This is the fixed body of a small outer-rotor motor, 5,000 a year; heights run forward from its rear face. It holds two 5 × 13 × 4 mm bearings at 0–4 and 7.5–11.5 mm, touching only their outer rings (inside edge 11.2 mm), and a wave washer 0.8 mm high ahead of the rear one. The front ring is bonded, the rear one slides. A stator of 15 mm bore sits at 5.7 mm, bare out to 16.6 mm diameter, with a 1.9 mm round key centred 8.1 mm from the axis. Four M2.5 studs, 4 mm long, enter from behind on a 19 mm circle, 45 degrees from the key; coils begin at 4.55 mm. A 30.6 mm ring board lies at 3.75–4.55 mm, with a 19.2 mm square opening and solder joints behind it. Three sleeved leads, 1.5 mm across, leave at 13.9 mm radius, 1.6 mm apart, 90 degrees from the key. A 34.5 mm rotor ring spins from 3 mm forward, its end wall at 12 mm. The front bearing takes 275 N.

Bearing alignment decides the process: I turn the base from 6061 bar and bore both seats in one chucking. The front seat is 13.02 mm for retaining compound, the rear one 13.01 mm so that its ring slides. Between them stands a 2.7 mm shoulder with an 11.2 mm bore, clear of the shields. The rear seat is 4.8 mm deep, which holds bearing and washer.

The tube is 14.96 mm outside, a glue fit in the stator, and a 16.2 mm step seats the core on bare steel. A round-bottomed keyway takes the key; behind it the wall at the front bearing is down to 0.59 mm, and less at the chamfered mouth.

A square pad 4 mm high gives the studs their full thread and passes into the board's opening, 0.55 mm short of the coils. Around it the floor drops to 1.3 mm to make room for solder joints, and a 6 × 2.6 mm slot lets the leads out. The rim stops at 2.5 mm, 0.5 mm from the rotor.

CAD program (OpenSCAD, mm):

```openscad
// Base.

$fn = 96;
eps = 0.01;

LEAD_IN = 0.3;
GLUE_PLAY = 0.04;  // on the diameter of a glued seat
THREAD_D = 2.5;
THREAD_SINK = 0.2;
MOTOR_D = 34.5;
// 4 x M2.5 on 19: mounting pattern of 28-size gimbal motors
MOUNT_PCD = 19;
MOUNT_COUNT = 4;
MOUNT_PHASE = 45;
BEARING_D = 13;
BEARING_W = 4;
FRONT_SEAT_D = BEARING_D + 0.02;  // G7 for retaining compound
REAR_SEAT_D = BEARING_D + 0.01;  // H7 to slide
OUTER_RING_BORE = 11.2;
SPACER_L = 3.5;
WAVE_H = 0.8;
FRONT_BEARING_Z = BEARING_W + SPACER_L;  // the rear bearing is flush with the base
SHOULDER_Z = BEARING_W + WAVE_H;
BASE_RIM_H = 2.5;
BASE_CHAMFER = 0.5;
// room for the solder joints of the termination board
TROUGH_D = 32.2;
TROUGH_Z = 1.3;
// square pad, rounded about each mounting thread
PAD_CORNER = 2.5;
PAD_Z = 4;
PAD_W = MOUNT_PCD / sqrt(2) + 2 * PAD_CORNER;
SEAT_D = 16.2;  // shoulder under the stator
TUBE_TOP = FRONT_BEARING_Z + BEARING_W;
KEYWAY_D = 2;
KEY_R = 8.1;
// slot for the phase leads, on +y
EXIT_L = 6;
EXIT_W = 2.6;
STATOR_BORE = 15;
STATOR_Z = 5.7;
JOINT_R = 13.9;

tube_d = STATOR_BORE - GLUE_PLAY;

module exit_slot() {
    hull()
        for (side = [-1, 1])
            translate([side * (EXIT_L - EXIT_W) / 2, JOINT_R])
                circle(d = EXIT_W);
}

module rim() {
    rotate_extrude()
        polygon([
            [0, 0],
            [MOTOR_D / 2 - BASE_CHAMFER, 0],
            [MOTOR_D / 2, BASE_CHAMFER],
            [MOTOR_D / 2, BASE_RIM_H],
            [TROUGH_D / 2, BASE_RIM_H],
            [TROUGH_D / 2, TROUGH_Z],
            [0, TROUGH_Z]
        ]);
}

module pad() {
    linear_extrude(PAD_Z)
        offset(r = PAD_CORNER)
            square(PAD_W - 2 * PAD_CORNER, center = true);
}

module tube() {
    difference() {
        rotate_extrude()
            polygon([
                [0, 0],
                [tube_d / 2, 0],
                [tube_d / 2, TUBE_TOP - LEAD_IN],
                [tube_d / 2 - LEAD_IN, TUBE_TOP],
                [0, TUBE_TOP]
            ]);
        // keyway, down to the shoulder under the stator
        translate([KEY_R, 0, STATOR_Z - eps])
            cylinder(d = KEYWAY_D, h = TUBE_TOP);
    }
}

// the shoulder bears on the outer rings only
module bearing_bore() {
    rotate_extrude()
        polygon([
            [0, -eps],
            [REAR_SEAT_D / 2 + LEAD_IN + eps, -eps],
            [REAR_SEAT_D / 2, LEAD_IN],
            [REAR_SEAT_D / 2, SHOULDER_Z],
            [OUTER_RING_BORE / 2, SHOULDER_Z],
            [OUTER_RING_BORE / 2, FRONT_BEARING_Z],
            [FRONT_SEAT_D / 2, FRONT_BEARING_Z],
            [FRONT_SEAT_D / 2, TUBE_TOP - LEAD_IN],
            [FRONT_SEAT_D / 2 + LEAD_IN + eps, TUBE_TOP + eps],
            [0, TUBE_TOP + eps]
        ]);
}

module mounting_thread() {
    rotate_extrude()
        polygon([
            [0, -eps],
            [THREAD_D / 2 + THREAD_SINK + eps, -eps],
            [THREAD_D / 2, THREAD_SINK],
            [THREAD_D / 2, PAD_Z + eps],
            [0, PAD_Z + eps]
        ]);
}

difference() {
    union() {
        rim();
        pad();
        cylinder(d = SEAT_D, h = STATOR_Z);
        tube();
    }
    bearing_bore();
    for (i = [0 : MOUNT_COUNT - 1])
        rotate([0, 0, MOUNT_PHASE + i * 360 / MOUNT_COUNT])
            translate([MOUNT_PCD / 2, 0, 0])
                mounting_thread();
    translate([0, 0, -eps])
        linear_extrude(TROUGH_Z + 2 * eps)
            exit_slot();
}
```
